The floor of a small drawer, carrying 20 N of books and small things. Datum: the inner face of the drawer's front, and the lower edge of the grooves described here.

The front and both sides have grooves 4.5 mm high and 5 mm deep. The sides' inner faces are 236.6 mm apart, and their grooves run out at the rear. The drawer back is solid wood, 16 mm thick, from 247 to 263 mm behind the datum. Its underside is level with the grooves' upper edge, so the floor goes in last, from behind. The sides end at 275 mm.

In the lower drawer, bolt ends stand 3 mm below the datum, and nothing may touch them as the drawer moves. Humidity varies over the year, and the sides must not be forced apart. Make 2,000 a year.

A floor that swelled would push the drawer sides apart, so I choose plywood. At 4 mm it slides into the 4.5 mm grooves. Under 20 N spread over it, I estimate a sag of about 0.5 mm, so it still clears the bolts by 2.5 mm.

The sheet is a sawn rectangle, 245.6 x 268 mm. It enters the side grooves by 4.5 mm each and keeps 0.5 mm free, and likewise at the front. Its rear edge ends 0.5 mm behind the drawer back.

Two 3 x 20 mm screws, 60 mm either side of the middle, go up into the drawer back, with 16 mm in the wood. The holes are countersunk so that the heads lie flush and can't catch on the bolts. No glue is needed, and a damaged floor can be slid out again.

The part in CadQuery (millimetres):

```python
"""Drawer bottom, drawn upside down: z points down, and the underside is on z = 0.
The front edge is on y = 0, 4.5 mm in front of the inner face of the drawer's front."""

import cadquery as cq

WIDTH = 300
DEPTH = 300
T = 16  # panels, and the fronts and backs of the drawers
PLAY = 0.5  # play of what slides or floats
INSIDE = WIDTH - 2 * T
SCREW_D = 3
SCREW_HEAD = 2 * SCREW_D
SCREW_HOLE = 3.5
LIP = 6  # what the rebates leave of the front; it closes on the runners' noses
BOX_Y = LIP - DEPTH / 2  # front end of the drawer sides and the runners
RUNNER_T = 10
RUNNER_SEAT = 2
BOX_T = 12
GROOVE = 5  # depth of the grooves for runners and drawer bottom
SIDE_PLAY = 0.7  # from each runner to the floor of its groove
BOX_W = INSIDE - 2 * (RUNNER_T - RUNNER_SEAT + SIDE_PLAY - GROOVE)
BOX_IN = BOX_W - 2 * BOX_T
BASE_T = 4
BASE_L = 268
BASE_SCREW_X = 60
BASE_W = BOX_IN + 2 * (GROOVE - PLAY)
BASE_Y = T - GROOVE + PLAY - DEPTH / 2
REAR_AT = 265  # middle of the drawer back, along the sides
REAR_Y = BOX_Y + REAR_AT
BASE_SCREW_Y = REAR_Y - BASE_Y

result = (
    cq.Workplane("XY", origin=(0, 0, -BASE_T))
    .box(BASE_W, BASE_L, BASE_T, centered=(True, False, False))
    .faces(">Z")
    .workplane(origin=(0, 0, 0))
    .pushPoints([(-BASE_SCREW_X, BASE_SCREW_Y), (BASE_SCREW_X, BASE_SCREW_Y)])
    .cskHole(SCREW_HOLE, SCREW_HEAD, 90)
)
```
